Two of these arms carry the folding handle of a reel trolley. All sizes are from the pivot, along the arm.

The pivot is a 10 mm pin in an acetal bush, 12 mm outside and 6 mm long. An 8 mm spring plunger on one side of the trolley, 22 mm from the pivot, must lock the handle raised, 90 degrees down and 120 degrees down. Its pin reaches 5.5 mm into the arm, with a 0.8 mm chamfer at the tip. Seen from outside on that side, the handle swings down counter-clockwise. At 35 mm, fixed 10 mm stop pins meet the arm's edges at both ends of its swing; their centres lie 18 mm from its middle line. Cross members are screwed on with M5 screws at 66, 83 and 129 mm, and the grip's axle at 290 mm. The bracket outside the arm is 0.5 mm away, so nothing may stand proud there.

Lifting the trolley up a kerb puts 160 N on each arm at the grip. At 90 degrees down, 200 N at the grip comes onto the one plunger. Rain; 400 a year.

The stops fix the arm's width at that point: 2 x (18 - 5) = 26 mm. I keep it for the whole length and laser cut the arm from 6 mm 304, which matches the bush and needs no coating where hands and stops rub.

Lifting bends the arm most at the stop. 160 N square to the arm acts 255 mm away: 160 x 255 / (6 x 26² / 6) = 60 MPa. At 90 degrees down it is worse, because only the arm with the plunger is held and takes the whole moment: up to 200 x 290 / (6 x 26² / 6) = 86 MPa where the disc ends. Both are well below yield, which is about 210 MPa.

Round the pivot the arm widens to a disc of 30 mm radius, which holds the three plunger holes. They are 8.2 mm, so the pin drops in easily. 200 N at the grip loads the pin with 200 x 290 / 22 = 2.6 kN. Less its chamfer, the pin bears on 4.7 mm of the hole's depth, which makes 2636 / (8 x 4.7) = 70 MPa on the edge of the hole.

All M5 screws are countersunk, because the bracket is only 0.5 mm away. The plunger serves one side only, but both arms get its holes, so one piece turned over fits left and right. A 6 mm wide slot lies between the cross members.

The eye is reamed for the bush and the outer edges are broken.

The part in FreeCAD (millimetres):

```python
"""Handle arm. z out of the trolley from its inner face."""

import FreeCAD as App
import Part
from FreeCAD import Vector
from math import cos, radians, sin

FREE_HOLE = {2: 2.4, 2.5: 2.9, 3: 3.4, 4: 4.5, 5: 5.5, 6: 6.6}  # ISO 273 medium
LINK_T = 6
BUSH_D = 12
HANDLE_FOLD = 120
HANDLE_L = 290
HANDLE_W = 26
RUNG_AT = 129
HANDLE_BAR_AT = (66, 83)
HANDLE_SLOT = (93, 116)
LOCK_AT = 22
LOCK_DISC_R = 30
LOCK_HOLE = 8.2
HANDLE_WORK = 90  # degrees down from raised; locked there, the grip guides the reel's cable into the manhole


def polar(r, angle, centre=(0, 0)):
    return centre[0] + r * cos(radians(angle)), centre[1] + r * sin(radians(angle))


def drilled(places, d, depth):
    return [Part.makeCylinder(d / 2, depth, place - Vector(0, 0, depth)) for place in places]


def countersunk(places, d, depth):
    """For ISO 10642."""
    head_r, hole_r = 1.12 * d, FREE_HOLE[d] / 2
    sink = head_r - hole_r
    heads = [Part.makeCone(hole_r, head_r, sink, place - Vector(0, 0, sink)) for place in places]
    return drilled(places, FREE_HOLE[d], depth) + heads


def strip(start, end, width):
    """A flat bar with round ends along X."""
    r = width / 2
    outline = [
        Part.LineSegment(Vector(start, -r, 0), Vector(end, -r, 0)),
        Part.Arc(Vector(end, -r, 0), Vector(end + r, 0, 0), Vector(end, r, 0)),
        Part.LineSegment(Vector(end, r, 0), Vector(start, r, 0)),
        Part.Arc(Vector(start, r, 0), Vector(start - r, 0, 0), Vector(start, -r, 0)),
    ]
    face = Part.Face(Part.Wire([curve.toShape() for curve in outline]))
    return face.extrude(Vector(0, 0, LINK_T))


arm = strip(0, HANDLE_L, HANDLE_W)
arm = arm.fuse(Part.makeCylinder(LOCK_DISC_R, LINK_T)).removeSplitter()
arm = arm.cut(strip(*HANDLE_SLOT, 6))

holes = drilled([Vector(0, 0, LINK_T)], BUSH_D, LINK_T)
holes += drilled([Vector(*polar(LOCK_AT, angle), LINK_T) for angle in (-HANDLE_FOLD, -HANDLE_WORK, 0)], LOCK_HOLE, LINK_T)  # the plunger locks it folded, at work and raised
holes += countersunk([Vector(x, 0, LINK_T) for x in (*HANDLE_BAR_AT, RUNG_AT, HANDLE_L)], 5, LINK_T)
for hole in holes:
    arm = arm.cut(hole)

result = arm.removeSplitter()
Part.show(result)
```
